The nose of a mixer's head holds its gears in grease and carries both beaters; its datum is the motor's axis at the rear joint, an 81 mm round face with three M4 screws and two 4 mm dowels on a 32 mm radius. An 11.8 mm worm on the axis drives two 26 mm wheels on upright spindles 16 mm ahead and 17 mm to each side, in 10 mm bushes that reach from flange seats 42.5 mm below the axis to 18.5 mm below it, with 58 N at a wheel in a jam. A juicer's shaft rises 26 mm ahead in a bush 16 mm across and long, from 30 mm up, under a push-on cap of 21.6 mm bore with an O-ring; a handle pulls 43 N on an M4 screw 5.5 mm ahead and 43 mm up, and the beaters' 5 mm stem enters from below, 14 mm ahead, its collar seating 44 mm below the axis, held by an M3 screw from the front. Yearly need: 60,000.

Every shaft here must keep its place against the worm, so all the seats belong in one piece. It is die cast in aluminium A380, and the bores are cut on the mill afterwards.

The shell is a dome of 40.5 mm radius, open to the rear so that wheels and pins can go in. Its wall is 3.1 mm at the joint and 4.3 mm at the nose. Ribs inside carry the joint's screws and dowels.

Two bosses reach down to the spindles' flange seats, with 10 mm bores right through, so each pair of bushes shares one straight hole. The upper boss is bored 16 mm for the juicer's bush and opened to 17.6 mm above it, for a washer and clip to turn in. Outside it is 21.5 mm across with a groove for the cap's O-ring, and two notches in its top keep a juicer from turning.

The stem's 5.1 mm hole lies in a small boss, whose face 44 mm below the axis seats the collar and so sets the beaters' height.

CAD program (FreeCAD, mm):

```python
"""Gear case."""

import FreeCAD as App
import Part
from FreeCAD import Vector
from math import cos, radians, sin, tan

NOSE_R = 40.5
TAPER = 1
NOSE_BORE_R, DOWELS, DOWEL_D, DOWEL_L = 37.4, (-110, 110), 4, 10
HANDLE_FOOT_Z = 43
HANDLE_SCREW_X = -5.5
CAP_X = -26
CAP_Z = 44
CAP_D = 24.5
CAP_BORE = 21.6
CAP_SEAT_R = (CAP_BORE - 0.1) / 2
CAP_SEAT_H = 8
CAP_GROOVE = (20, 1.3)
CAP_GROOVE_Z = 4
SPINDLE_X = -16
SPINDLE_Y = 17
BOSS_Z = -42.5
BUSH_D = 10
BUSH_FLANGE = 2
LOWER_BUSH_L = 10
UPPER_BUSH_L = 16
BUSH_TOP = BOSS_Z - BUSH_FLANGE + LOWER_BUSH_L + UPPER_BUSH_L
OUTLET_BUSH_Z, OUTLET_BUSH_D, OUTLET_BUSH_L = 30, 16, 16  # ISO 2795 bush
OUTLET_BUSH_TOP = OUTLET_BUSH_Z + OUTLET_BUSH_L
COUNTERBORE_D = 17.6
COUNTERBORE_Z = OUTLET_BUSH_TOP - 1
STEM_X = -14
STEM_D = 5
STEM_TOP = -32
STEM_SEAT = -44
THUMB_Z = -36.5
PARTITION = 3.5
BOLT_R = 32
NOSE_BOLTS = (50, -50, 180)


def polar(radius, angle):
    """A point on the joint's face, its angle counted from the top."""
    return Vector(0, -radius * sin(radians(angle)), radius * cos(radians(angle)))


def turned(corners):
    """A solid of revolution about z from corners (r, z)."""
    points = [Vector(r, 0, z) for r, z in corners]
    face = Part.Face(Part.makePolygon(points + points[:1]))
    return face.revolve(Vector(0, 0, 0), Vector(0, 0, 1), 360)


def ball(radius, x):
    """A sphere on the x axis, with its poles on that axis and its seam at the side, clear of the bosses."""
    return Part.makeSphere(radius).rotated(Vector(0, 0, 0), Vector(1, 1, 1), 120).translated(Vector(x, 0, 0))


def drill(place, direction, d, depth, tap=None, tap_depth=0):
    """Cutter for a drilled hole that enters at a place and runs along a direction."""
    r = d / 2
    mouth = tap / 2 if tap else r
    wall = [(mouth, -tap_depth), (r, -tap_depth)] if tap else []
    cutter = turned([(0, 1), (mouth, 1), *wall, (r, -depth), (0, -depth - 0.6 * r)])
    cutter.Placement = App.Placement(place, App.Rotation(Vector(0, 0, -1), direction))
    return cutter


def rounded(corners, radius):
    """A closed wire around four corners, the first two of them rounded."""
    a, b, c, d = corners
    arcs = []
    for before, corner, after in [(d, a, b), (a, b, c)]:
        u = (before - corner).normalize()
        v = (after - corner).normalize()
        half = u.getAngle(v) / 2
        reach = radius / tan(half)
        middle = (u + v).normalize() * (radius / sin(half) - radius)
        arcs.append((corner + u * reach, corner + middle, corner + v * reach))
    first, second = arcs
    return Part.Wire([
        Part.Arc(*first).toShape(),
        Part.LineSegment(first[2], second[0]).toShape(),
        Part.Arc(*second).toShape(),
        Part.LineSegment(second[2], c).toShape(),
        Part.LineSegment(c, d).toShape(),
        Part.LineSegment(d, first[0]).toShape(),
    ])


def rib(inner, spread=0):
    """The section of a rib, widened by its draft."""
    half = 4 + spread
    near, far = inner - spread, 45 + spread
    return rounded(
        [Vector(0, -half, near), Vector(0, half, near), Vector(0, half, far), Vector(0, -half, far)], 3.5 + spread
    )


front = Part.makeBox(100, 120, 120, Vector(0, -60, -60))

# body
body = ball(NOSE_R, -2).fuse(
    turned([(0, 0), (CAP_D / 2 + 0.3, 0), (CAP_D / 2 - 0.4, CAP_Z), (0, CAP_Z)]).translated(Vector(CAP_X, 0, 0))
)
for y in (-SPINDLE_Y, SPINDLE_Y):
    body = body.fuse(turned([(0, BOSS_Z), (7.2, BOSS_Z), (7.9, 0), (0, 0)]).translated(Vector(SPINDLE_X, y, 0)))
boss_edges = [e for e in body.Edges if not e.Degenerated and isinstance(e.Curve, Part.BSplineCurve)]
body = body.makeFillet(2.5, boss_edges)

cap_seat = Part.makeCylinder(CAP_SEAT_R, CAP_SEAT_H, Vector(CAP_X, 0, CAP_Z))
handle_foot = turned(
    [(0, HANDLE_FOOT_Z - 6), (5 + 6 * tan(radians(3)), HANDLE_FOOT_Z - 6), (5, HANDLE_FOOT_Z), (0, HANDLE_FOOT_Z)]
).translated(Vector(HANDLE_SCREW_X, 0, 0))
stem_boss = turned(
    [(0, STEM_SEAT), (5.2, STEM_SEAT), (5.2 + 12 * tan(radians(2)), STEM_SEAT + 12), (0, STEM_SEAT + 12)]
).translated(Vector(STEM_X, 0, 0))

# boss of the thumb screw
thumb_section = rounded(
    [Vector(-29, -3.2, THUMB_Z - 3.5), Vector(-29, 3.2, THUMB_Z - 3.5), Vector(-29, 3.6, -24), Vector(-29, -3.6, -24)],
    3,
)
thumb_boss = Part.Face(thumb_section).extrude(Vector(13, 0, 0))

body = body.fuse(cap_seat).fuse(handle_foot).fuse(stem_boss).fuse(thumb_boss).cut(front)

# room
room = ball(NOSE_BORE_R, -0.8).cut(front)
for angle, inner in [(0, BOLT_R - 1), *[(a, BOLT_R - 4) for a in NOSE_BOLTS + DOWELS]]:  # ribs for the screws and dowels
    sections = [rib(inner), rib(inner, 35 * tan(radians(1))).translated(Vector(-35, 0, 0))]
    room = room.cut(Part.makeLoft(sections, True, True).rotated(Vector(0, 0, 0), Vector(1, 0, 0), angle))

# bosses of the spindles
spindle_section = rounded([Vector(7, -7, 0), Vector(7, 7, 0), Vector(-25, 8, 0), Vector(-25, -8, 0)], 6.9)
spindle_boss = Part.Face(spindle_section).extrude(Vector(0, 0, -20)).rotated(Vector(0, 0, 0), Vector(0, 1, 0), TAPER)
for y in (-SPINDLE_Y, SPINDLE_Y):
    room = room.cut(spindle_boss.translated(Vector(SPINDLE_X, y, BUSH_TOP - 1)))

# The stepped seat of the attachment shaft's bush, the counterbore in which washer and circlip turn,
# and the two notches that keep an attachment from turning.
seat, top = OUTLET_BUSH_D / 2, CAP_Z + CAP_SEAT_H
lead, wide = 0.4, COUNTERBORE_D / 2
outlet_bore = (
    turned([(0, 12), (6.7, 12), (7.1, OUTLET_BUSH_Z), (seat, OUTLET_BUSH_Z), (seat, COUNTERBORE_Z - lead),
            (seat + lead, COUNTERBORE_Z), (wide, COUNTERBORE_Z), (wide, top), (0, top)])
    .fuse(Part.makeBox(4, CAP_D, 1.5, Vector(-2, -CAP_D / 2, top - 1.5)))
    .translated(Vector(CAP_X, 0, 0))
)

# H7 seats for ISO 2795 bushes
bush_seats = [
    Part.makeCylinder(BUSH_D / 2, 30, Vector(SPINDLE_X, y, BUSH_TOP - 30)) for y in (-SPINDLE_Y, SPINDLE_Y)
]
groove_base = Vector(CAP_X, 0, CAP_Z + CAP_GROOVE_Z)
cap_groove = Part.makeCylinder(CAP_D / 2, CAP_GROOVE[1], groove_base).cut(
    Part.makeCylinder(CAP_GROOVE[0] / 2, CAP_GROOVE[1], groove_base)
)

stem_hole = drill(Vector(STEM_X, 0, STEM_SEAT), Vector(0, 0, 1), STEM_D + 0.1, STEM_TOP - STEM_SEAT + 0.5)
dowel_holes = [
    drill(polar(BOLT_R, a), Vector(-1, 0, 0), DOWEL_D - 0.01, DOWEL_L - PARTITION + 1.5) for a in DOWELS
]
nose_holes = [drill(polar(BOLT_R, a), Vector(-1, 0, 0), 3.3, 9.6, tap=4, tap_depth=8.4) for a in NOSE_BOLTS]
handle_hole = drill(Vector(HANDLE_SCREW_X, 0, HANDLE_FOOT_Z), Vector(0, 0, -1), 3.3, 9.8, tap=4, tap_depth=8.6)
thumb_hole = drill(Vector(-29, 0, THUMB_Z), Vector(1, 0, 0), 2.5, 16, tap=3, tap_depth=14.5)

result = body.cut(room).cut(outlet_bore)
for cutter in [*bush_seats, cap_groove, stem_hole, *dowel_holes, *nose_holes, handle_hole, thumb_hole]:
    result = result.cut(cutter)
result = result.removeSplitter()
Part.show(result)
```
